A hairpin spring centres a toy car's steering. This lever holds the spring and lets the user shift the centre by hand from below. Datum: the lever's pivot, on the steering box's floor; y rearward, z up, in mm.

- Floor: 1.8 thick, with a 5.5 hole at the pivot. A 5.1 wide slot at y −16 and a 3.2 wide slot at y 12 allow ±4°.
- Spring: coil bore 5.5, seated at z 2.4, its top kept below z 6.7 by a cover with a 5.8 recess up to z 10.2. The legs run forward and must be held 5.5 apart at y −18.
- A gear's rear and front faces lie at y −12 and −16, above z 6.7.
- The rack's peg sweeps everything ahead of y −19.4, down to z 0.6.
- Load: 2.9 N from a leg. The setting must hold while driving.
- One a year.

Spring seat, peg and finger tab must turn together about one axis, so they are one PA12 print.

A 5.2 mm post stands on the pivot. Below, it turns in the floor's hole; above, it carries the coil on an 8.5 mm shoulder and ends in the cover's recess, so it is held at both ends.

The peg at y −18 is squeezed between gear and rack. It is 5.5 mm wide to suit the legs but only 1.6 mm thick, which leaves 1.2 mm to the gear and 0.6 mm to the rack's peg with the lever straight. The 2 mm plate ends flush with it in front.

A 4.5 mm tab reaches 2.4 mm below the floor for a finger, and the ends of its slot stop the lever at 4°. At y 12 a boss takes a 2.6 mm tapping screw from below, which clamps the floor. It must resist 2.9 N x 18 mm = 52 N·mm, or 4.3 N at the screw.

The part in FreeCAD (millimetres):

```python
"""Trim lever. The hairpin is hooked on its post and peg before it goes in. It lies on the floor of the steering box, and a screw from below clamps its tail."""

import FreeCAD as App
import Part
from FreeCAD import Vector

Z = Vector(0, 0, 1)
WALL = 1.8
GAP = 0.3  # running play between printed faces
BOSS_D = 6
PILOT_D = 2.1
PILOT_DEPTH = 7
NOSE_Z = 27
NOSE_FLOOR = NOSE_Z + WALL
POST_TOP = 38.5
COIL_Z = 31.2
PEG_D = 5.5
TRIM_ARM = 18
TRIM_TAIL = 12
TRIM_T = 2
TRIM_PEG_T = 1.6
TRIM_TAB, TRIM_TAB_D, TRIM_TAB_L = 16, 4.5, 4.2  # its finger tab passes through the floor


def peg(at, way, d, length):
    """A round boss or hole that starts at the point and runs one way."""
    return Part.makeCylinder(d / 2, length, Vector(*at), way)


def bore(at, way, d, length, lead=0.3):
    """The tool for a hole with a lead-in at the mouth."""
    return peg(at, way, d, length).fuse(Part.makeCone(d / 2 + lead, d / 2, lead, Vector(*at), way))


def whole(half):
    """A path or outline from its left half, which runs from the middle outward."""
    return [(-p[0], *p[1:]) for p in half[::-1] if p[0]] + list(half)


top, front = POST_TOP - NOSE_FLOOR, -TRIM_ARM - TRIM_PEG_T / 2

hook = peg((0, -TRIM_ARM, 0), Z, PEG_D, top - 1)
hook = hook.fuse(Part.makeCone(PEG_D / 2, PEG_D / 2 - 1, 1, Vector(0, -TRIM_ARM, top - 1)))
hook = hook.common(Part.makeBox(2 * PEG_D, TRIM_PEG_T, top, Vector(-PEG_D, front, 0)))

points = [Vector(x, y, 0) for x, y in whole([(4.5, front), (5.5, 0), (4.5, TRIM_TAIL + 4)])]
plate = Part.Face(Part.makePolygon(points + points[:1])).extrude(Z * TRIM_T)
plate = plate.makeFillet(1.5, [e for e in plate.Edges if e.BoundBox.ZLength > TRIM_T / 2])

collar = peg((0, 0, 0), Z, PEG_D + 3, COIL_Z - NOSE_FLOOR)

post = peg((0, 0, -WALL), Z, PEG_D - GAP, top + WALL)
post = post.makeChamfer(0.4, [e for e in post.Edges if isinstance(e.Curve, Part.Circle)])

tab = peg((0, -TRIM_TAB, 0), -Z, TRIM_TAB_D, TRIM_TAB_L)
tab = tab.makeChamfer(0.6, [e for e in tab.Edges if e.CenterOfMass.z < -TRIM_TAB_L + 0.01])

boss = peg((0, TRIM_TAIL, 0), Z, BOSS_D, PILOT_DEPTH + 1)

lever = plate.multiFuse([hook, collar, post, tab, boss])
lever = lever.cut(bore((0, TRIM_TAIL, 0), Z, PILOT_D, PILOT_DEPTH))

result = lever.removeSplitter()
Part.show(result)
```
